A servo motor stands out of the side of a welding robot's elbow, where spatter, knocks and water jets reach it. It needs a cover to IP65 that a fitter can take off with one key.

Datum: the joint face is z = 0, with the motor's axis as centre.

- Motor: 80 mm square, 53 mm to its rounded corners, rising to z = 111.
- Its plugs reach 49 mm from the axis at z = 40, and 47 mm at z = 97.
- Seat on the elbow: a flat ring from 118 to 145 mm diameter, with a rubber gasket.
- Four M4 threads on a 135 mm circle, at 45° to the motor's sides.
- The elbow's drum is 148 mm across; the cover shouldn't stand out past it.
- The motor, of 750 W, gives off its heat through the cover.

Yearly need: 600.

Knocks and spatter rule out thin sheet and plastic, and the motor's heat wants a metal that conducts. So this is a pot of A356, sand cast, faced on its joint, drilled, tumbled and painted.

The wall is 4 mm. Inside, the radius falls from 58.5 mm at the joint to 55.8 mm at the end, so the motor's corners at 53 mm stay clear. Outside it falls from 62.5 to 59.8 mm; both tapers are also the draft that lets pattern and core box part. The pot is 139 mm long, which leaves 24 mm behind the motor.

The flange is 6 mm thick and about 146 mm across, just inside the drum. It gives the gasket some 14 mm of width. The M4 heads sit on it outside the wall, so no screw opens the sealed room. Twelve shallow ribs, 0.8 mm proud, run up the outside; they lie at multiples of 30° and so miss the screws.

CAD program (build123d, mm):

```python
"""Motor cover."""

import math
from functools import cache
from typing import NamedTuple
from build123d import *

PX = (1, 0, 0)
PY = (0, 1, 0)
NZ = (0, 0, -1)
STOCK = 3  # machining allowance on castings
LEAD_IN = 0.6  # chamfer at the mouth of each seat
DRILL_POINT = 140
CLEAR = {3: 3.4, 4: 4.5, 5: 5.5, 6: 6.6, 8: 9, 10: 11, 12: 13.5, 16: 18}  # ISO 273


def level(z):
    return Plane.XY.offset(z)


def on(point, out, along=None):
    """A place at point whose z axis points along out."""
    out = Vector(out)
    return Plane(origin=point, z_dir=out, x_dir=along or (PY if abs(out.X) > 0.99 else Vector(PY).cross(out) if abs(out.Y) < 0.01 else PX)).location


def polar(r, degrees, centre=(0, 0)):
    return centre[0] + r * math.cos(math.radians(degrees)), centre[1] + r * math.sin(math.radians(degrees))


def circle_of(count, diameter, start=0.0, centre=(0, 0)):
    return [polar(diameter / 2, start + 360 * k / count, centre) for k in range(count)]


def at_z(z, spots):
    return [(u, v, z) for u, v in spots]


def rectangle(u0, u1, v0, v1, r=0):
    return [(u0, v0, r), (u1, v0, r), (u1, v1, r), (u0, v1, r)]


def bends(corners):
    """For each corner (u, v, radius): the unit ways in and out, and its radius."""
    points = [Vector(c[0], c[1]) for c in corners]
    return [(p, (p - points[k - 1]).normalized(), (points[(k + 1) % len(points)] - p).normalized(), c[2] if len(c) > 2 else 0) for k, (p, c) in enumerate(zip(points, corners))]


def path(corners):
    """The closed run round the corners, as lines (a, b) and arcs (a, middle, b, radius; negative clockwise)."""
    marks = []
    for p, way_in, way_out, r in bends(corners):
        turn = math.atan2(way_in.cross(way_out).Z, way_in.dot(way_out))
        leg = r * math.tan(abs(turn) / 2)
        middle = p + (way_out - way_in).normalized() * r * (1 / math.cos(turn / 2) - 1) if leg > 1e-6 else None
        marks.append((p - way_in * leg, middle, p + way_out * leg, math.copysign(r, turn)))
    run = []
    for (a, middle, b, r), following in zip(marks, marks[1:] + marks[:1]):
        if middle is not None:
            run.append((a, middle, b, r))
        if (following[0] - b).length > 1e-5:
            run.append((b, following[0]))
    return run


def outline(corners):
    """A sketch face through corners (u, v) or (u, v, radius)."""
    return Face(Wire([Edge.make_line(*s) if len(s) == 2 else Edge.make_three_point_arc(*s[:3]) for s in path(corners)]))


def half_section(profile):
    """A profile of (radius, z) for a revolve about Z."""
    return Plane.XZ * outline(profile)


class Bore(NamedTuple):
    """A round recess or spot face, from its floor up. cored: what is open already. A seat gets a lead-in."""
    name: str
    spots: list
    out: tuple
    d: float
    height: float
    cored: float = 0
    seat: bool = False

    def solids(self):
        r, h = self.d / 2, self.height
        mouth = [(r, h - LEAD_IN), (r + LEAD_IN, h)] if self.seat else [(r, h)]
        tool = Solid.revolve(half_section([(0, 0), (r, 0), *mouth, (0, h)]), 360, Axis.Z)
        return [tool.moved(on(p, self.out)) for p in self.spots]


class Drill(NamedTuple):
    """A drilled or reamed hole, from its mouth down."""
    name: str
    spots: list
    out: tuple
    d: float
    depth: float
    ream: bool = False
    flat: bool = False
    point: float = DRILL_POINT

    @property
    def pilot(self):
        return round(self.d - 0.2, 1) if self.ream else self.d

    @property
    def drilled(self):
        return self.depth + self.ream * (0.6 if self.flat else 1)

    def solids(self):
        r, pilot = self.d / 2, self.pilot / 2
        under = [(pilot, -self.depth), (pilot, -self.drilled)] if self.ream else []
        tool = Solid.revolve(half_section([(0, 0), (r, 0), (r, -self.depth), *under, (0, -self.drilled - (0 if self.flat else point_of(self.pilot, self.point)))]), 360, Axis.Z)
        return [tool.moved(on(p, self.out)) for p in self.spots]


def point_of(d, angle=DRILL_POINT):
    return d / 2 / math.tan(math.radians(angle / 2))


def machine(features):
    """Takes the features from the part being built."""
    if features:
        add([solid for feature in features for solid in feature.solids()], mode=Mode.SUBTRACT)


ELBOW_DRUM_R = 74
J3_COVER_SCREWS = circle_of(4, 135, 45)
COVER_WALL = 4
MOTOR_COVER_R, MOTOR_COVER_LENGTH, MOTOR_COVER_FLANGE = (62.5, 59.8), 139, 6
MOTOR_COVER_CUTS = [
    Bore("joint face", [(0, 0, 0)], NZ, 2 * ELBOW_DRUM_R + 8, STOCK + 1, cored=110),
    Drill("screws", at_z(0, J3_COVER_SCREWS), NZ, CLEAR[4], MOTOR_COVER_FLANGE + 2),
]


@cache
def motor_cover_envelope():
    (r, small), top = MOTOR_COVER_R, MOTOR_COVER_LENGTH
    with BuildPart() as part:
        profile = [(0, -STOCK), (ELBOW_DRUM_R - 0.8, -STOCK), (ELBOW_DRUM_R - 1.1, MOTOR_COVER_FLANGE), (r, MOTOR_COVER_FLANGE, 1), (small, top, 6), (0, top)]
        revolve(half_section(profile), Axis.Z)
        for turn in range(0, 360, 90):  # ribs
            for offset in (0, 30, 60):
                feet = [level(z).rotated((0, 0, turn + offset)) * outline(rectangle(at - 2, at + 0.8, -w, w)) for z, at, w in ((MOTOR_COVER_FLANGE - 1, r, 3.2), (top - 8, small + 0.15, 0.8))]
                loft(feet, ruled=True)
    return part.part


def motor_cover_core():
    (r, small), top = (r - COVER_WALL for r in MOTOR_COVER_R), MOTOR_COVER_LENGTH - COVER_WALL
    return turned([(0, -28), (29, -28), (30, -STOCK), (r, -STOCK), (small, top, 3), (0, top)])


def turned(profile, features=()):
    with BuildPart() as part:
        revolve(half_section(profile), Axis.Z)
        machine(features)
    return part.part


with BuildPart() as part:
    add(motor_cover_envelope())
    add(motor_cover_core(), mode=Mode.SUBTRACT)
    machine(MOTOR_COVER_CUTS)

result = part.part
```
